- Turning output of a robot joint, and front half of its planet carrier.
- Datum: the leg link's face, z = 0, positive into the joint.
- Link: six M3 screws on a 54 mm circle from 0°, in 5 mm holes 4 mm deep. It pulls with 41.5 N m of tilt and drives with 16 N m.
- Fixed frame plate: 76 mm hole, z = 1 to 8.5.
- Main bearing: inner race 70 mm bore, 75 mm outside, z = 9 to 17.
- Sun shaft's bearing: 22 × 7 mm, central, z = −0.6 to 6.4.
- Three 5 mm planet pins at 27 mm radius from 30°, starting at z = 11.8. The planets' bearings start at z = 18.6, inner rings 8.5 mm across.
- Rear carrier half: three posts from 90° clamp the race's rear. Each has a wedge-shaped peg, 3 mm high, from 23.3 to 32 mm radius, and an M3 screw at 27 mm radius, put in from the link's side: its head, on a 7 mm washer, stands out to z = −3.5.
- Six a year; runs warm.

Tilt loads the link's threads hardest: 2 × 41.5 / (6 × 0.027) = 512 N on the worst one. Brass inserts 15 mm long sit 11 mm deep, which leaves 3 MPa of shear round their 5 mm knurls. The 4 mm that stand out are the link's drive pins. To seat on their ends, the link needs pockets for what else stands out of the flange: 8 mm wide and 4 mm deep for each of the three carrier screws' heads, and 23 mm wide and 1 mm deep for the sun shaft's bearing.

The flange is a PETG print with stock, finished on the mill. Its journal is 70.08 mm, a press fit, since warm plastic grows into an inner race. It ends 0.2 mm short of the race's rear face, so the posts clamp the race and not the flange. In front, a 74 mm collar is the other shoulder; it touches only the inner race and clears the frame plate's hole by 1 mm.

Pockets 3.2 mm deep follow the pegs' outline and key the two carrier halves. The pin holes are blind, 6.6 mm deep, and open in 8 mm bosses that meet only the inner rings of the planets' bearings.

The model, in CadQuery:

```python
"""Output flange. Front half of the carrier; its collar is the front shoulder of the main bearing's inner race.
z = 0 is the link's face; sizes named X_... count from a plane 6 mm (FLANGE_PROUD) behind it."""

import cadquery as cq

LEAD_IN = 0.5  # chamfer of seats and spigots
SEAM = 0.3  # edge break of the front rim and of the insert and pin holes
PRESS = 0.08
SNUG = 0.03
M3_CLEAR = 3.4
MAIN_BEARING = (70, 86, 8, 75)  # RAU7008 crossed rollers, 370 N m static: it alone carries the leg's tilting moment
NOSE_BEARING = (8, 22, 7, 12.5)  # 608
PLANET_BEARING = (5, 16, 5, 8.5)  # 625
LIP_T = 3
X_RACE = LIP_T + MAIN_BEARING[2]
INNER_NIP = 0.2
MODULE = 1.5
SHIFT = 0.25
SUN_TEETH, PLANET_TEETH, PLANETS = 8, 28, 3
ADDENDUM = 0.95 * MODULE
PLANET_TIP_R = MODULE * (PLANET_TEETH / 2 - SHIFT) + ADDENDUM
ORBIT_R = MODULE * (SUN_TEETH + PLANET_TEETH) / 2
X_PLANET = 12.6
END_PLAY = 0.2
FLANGE_D, FLANGE_PROUD = 70, 6
SHOULDER_D, SHOULDER_LAND = 74, 0.6  # the flange's collar and the carrier's posts bear on the inner race
DRIVE_INSERTS = 6
DRIVE_PROUD = 4
DRIVE_LEN, DRIVE_HOLE_D, DRIVE_RELIEF = 15, 4.5, 2  # the knurl melts 0.25 a side into the hole and stops on its step
POST_PHASE = 90
PIN_PHASE = POST_PHASE - 180 / PLANETS
NOSE_PROUD = 0.6
NOSE_DEPTH, NOSE_SHOULDER_D = NOSE_BEARING[2] - NOSE_PROUD, 19.5
PIN_D = PLANET_BEARING[0]
X_PIN = 5.8
BOSS_D = 8
X_FLANGE_BACK, X_BOSS = X_RACE - INNER_NIP, X_PLANET - END_PLAY
PEG_R = 32
PEG_INSET = 0.7
PEG_CORNER = 2
PEG_POCKET = 3.2
POST_GAP, POST_INNER_R = 0.8, 22.6


def level(z):
    return cq.Workplane("XY", origin=(0, 0, z))


def underside(z):
    """A face that looks to the front; angles on it count the other way."""
    return cq.Workplane(cq.Plane(origin=(0, 0, z), xDir=(1, 0, 0), normal=(0, 0, -1)))


def section(*points):
    """Half section through (radius, height) points, to be revolved about Z."""
    return cq.Workplane("XZ").polyline(points).close()


def seat(d, mouth, floor):
    """Half section of a round seat with its lead-in."""
    way = 1 if floor > mouth else -1
    return section((0, mouth), (d / 2 + LEAD_IN, mouth), (d / 2, mouth + way * LEAD_IN), (d / 2, floor), (0, floor))


def peg_outlines():
    """The pockets in the flange, which follow the posts' outline."""
    return (
        cq.Sketch()
        .circle(PEG_R)
        .circle(POST_INNER_R + PEG_INSET, mode="s")
        .parray(ORBIT_R, PIN_PHASE, 360, PLANETS)
        .circle(PLANET_TIP_R + POST_GAP + PEG_INSET, mode="s")
        .reset()
        .vertices()
        .fillet(PEG_CORNER)
        .reset()
    )


shoulder, back, boss_top = (FLANGE_PROUD + x for x in (LIP_T, X_FLANGE_BACK, X_BOSS))
outer, collar, journal, bore = FLANGE_D / 2, SHOULDER_D / 2, (MAIN_BEARING[0] + PRESS) / 2, NOSE_SHOULDER_D / 2
land, sunk = shoulder - SHOULDER_LAND, DRIVE_LEN - DRIVE_PROUD

flange = section(
    (bore, 0), (outer - SEAM, 0), (outer, SEAM), (outer, land - (collar - outer)), (collar, land), (collar, shoulder), (journal, shoulder),
    (journal, back - LEAD_IN), (journal - LEAD_IN, back), (bore + LEAD_IN, back), (bore, back - LEAD_IN),
).revolve(360, (0, 0, 0), (0, 1, 0))
flange = flange.cut(seat(NOSE_BEARING[1] + SNUG, 0, NOSE_DEPTH).revolve(360, (0, 0, 0), (0, 1, 0)))

flange = (
    flange.copyWorkplane(underside(0))
    .polarArray(ORBIT_R, 0, 360, DRIVE_INSERTS)
    .cskHole(DRIVE_HOLE_D, DRIVE_HOLE_D + 2 * SEAM, 90, depth=sunk)
    .copyWorkplane(underside(0))
    .polarArray(ORBIT_R, 0, 360, DRIVE_INSERTS)
    .hole(M3_CLEAR, depth=sunk + DRIVE_RELIEF)
)

bosses = level(back).polarArray(ORBIT_R, PIN_PHASE, 360, PLANETS).circle(BOSS_D / 2).extrude(boss_top - back)
flange = (
    flange.union(bosses)
    .copyWorkplane(level(boss_top))
    .polarArray(ORBIT_R, PIN_PHASE, 360, PLANETS)
    .cskHole(PIN_D - SNUG, PIN_D + 2 * SEAM, 90, depth=X_BOSS - X_PIN)
)

# the mouths of the pockets are the only outlines on the back that are not full circles
flange = (
    flange.cut(level(back - PEG_POCKET).placeSketch(peg_outlines()).extrude(PEG_POCKET))
    .edges()
    .filter(lambda e: abs(e.Center().z - back) < 1e-3 and not e.IsClosed())
    .chamfer(LEAD_IN)
)

flange = flange.copyWorkplane(level(back)).polarArray(ORBIT_R, POST_PHASE, 360, PLANETS).hole(M3_CLEAR)

result = flange
```
